Inside an exhibit robot's chest, a plate must carry the electrics and hold the front and back shells together. It sits on the rear face of a 30 mm square steel spine. From the spine's middle and the table, the shells' posts meet it at 80 mm to each side, 100 mm high, and at 88 mm, 215 mm high, with M4 screws from behind. Two 4 mm pins cross the spine on its centre line, 110 and 254 mm high. A 110 × 80 mm controller board has holes on 100 × 70 mm about a point 236 mm up. A 0.34 kg power supply comes on a carrier fixed at 76 mm left, 160 up, and 68 right, 114 up, as seen from the front; its four screw heads, 5.5 mm wide, stand forward on 105 × 77 mm about 4 mm left, 140 up. Three cable clips also need fixing, with their screws at 21 mm left and 44 right, both 85.5 up, and at 61.5 left, 228 up. Board, carrier and clips take M3 screws. The chest leaves 95 mm to each side at 68 mm height and 125 mm at 200; the neck starts at 292. Twelve a year; everything is serviced from behind.

The plate carries little weight but needs many accurate holes, so it is laser-cut from 2 mm S235, which can be welded to the spine. It is 200 mm wide and 214 mm high, and its outline narrows toward the waist and neck with the chest.

Everything must come off from behind, where no hand reaches the front of the plate. So the threads are pressed in: four standoffs for the board, two nuts for the carrier and three for the cable clips, all in 4.2 mm seats.

Four 7 mm holes clear the heads of the screws that hold the supply to its carrier; the carrier then lies flat. The shells' posts clamp the plate through four 4.5 mm holes.

Two 4 mm pin holes on the centre line, 144 mm apart, place the plate on the spine and keep it square during welding.

The model, in FreeCAD:

```python
"""Tray."""

import math
import FreeCAD as App
import Part
from FreeCAD import Vector

TORSO_POSTS = tuple((side * x, z) for x, z in ((80, 100), (88, 215)) for side in (-1, 1))
SHOULDER_Z = 254
SPINE = 30
TRAY_PINS = (110, SHOULDER_Z)
PLATE_T = 2  # the tray's thickness
TRAY = ((62, 76, 8), (80, 96, 9), (90, 215, 10), (52, 274, 8))  # corners: (x, z, radius)
SUPPLY_AT = (-4, 140)
SUPPLY_HOLES = (105, 77)
CARRIER_SCREWS = ((-76, 160), (68, 114))
CONTROLLER_Z = 236
CONTROLLER_HOLES = (100, 70)
HARNESS_D = 5
P_CLIP = (10, 1.2, 4.4, 8)
HARNESS_CLIP = (-72, 228)
MAINS_CLIPS, MAINS_Z = (-21, 44), 75  # two more of the harness's clips hold the sheathed mains lead on the tray
CROSS_PIN = 4
ACCESS_D = 7
CLEARANCE = {2: 2.4, 3: 3.4, 4: 4.5}
CLINCH_HOLE = 4.2


def belt(circles, y):
    """The outline of a band laid anticlockwise round circles (x, z, r), at depth y."""
    runs = []
    for (x1, z1, r1), (x2, z2, r2) in zip(circles, [*circles[1:], circles[0]]):
        start, end = Vector(x1, y, z1), Vector(x2, y, z2)
        way = end - start
        lean = (r1 - r2) / way.Length
        way.normalize()
        out = way * lean + Vector(way.z, 0, -way.x) * math.sqrt(1 - lean * lean)
        runs.append((start + out * r1, end + out * r2))
    edges = []
    for (a, b), (c, _), (x, z, r) in zip(runs, [*runs[1:], runs[0]], [*circles[1:], circles[0]]):
        centre = Vector(x, y, z)
        out = (b - centre) + (c - centre)
        out.normalize()
        edges.append(Part.LineSegment(a, b).toShape())
        edges.append(Part.Arc(b, centre + out * r, c).toShape())
    return Part.Face(Part.Wire(edges))


def mirrored(corners, y):
    """The outline round corners (x, z, r) and their mirror images."""
    return belt([*corners, *((-x, z, r) for x, z, r in corners[::-1])], y)


def clip_reach(cable_d):
    return P_CLIP[3] + cable_d / 2


def hole(x, z, diameter):
    return Part.makeCylinder(diameter / 2, 2 * SPINE, Vector(x, -SPINE, z), Vector(0, 1, 0))


SUPPLY_SCREWS = [(SUPPLY_AT[0] + x * SUPPLY_HOLES[0] / 2, SUPPLY_AT[1] + z * SUPPLY_HOLES[1] / 2) for x in (-1, 1) for z in (-1, 1)]
CONTROLLER_SCREWS = [(x * CONTROLLER_HOLES[0] / 2, CONTROLLER_Z + z * CONTROLLER_HOLES[1] / 2) for x in (-1, 1) for z in (-1, 1)]
TRAY_NUTS = [*CARRIER_SCREWS, *((x, MAINS_Z + clip_reach(HARNESS_D)) for x in MAINS_CLIPS), (HARNESS_CLIP[0] + clip_reach(HARNESS_D), HARNESS_CLIP[1])]

tray = mirrored(TRAY, SPINE / 2).extrude(Vector(0, PLATE_T, 0))
holes = []
for spots, d in (
    (TORSO_POSTS, CLEARANCE[4]),
    (SUPPLY_SCREWS, ACCESS_D),
    (CONTROLLER_SCREWS + TRAY_NUTS, CLINCH_HOLE),
    ([(0, z) for z in TRAY_PINS], CROSS_PIN),
):
    holes += [hole(x, z, d) for x, z in spots]

result = tray.cut(holes)
Part.show(result)
```
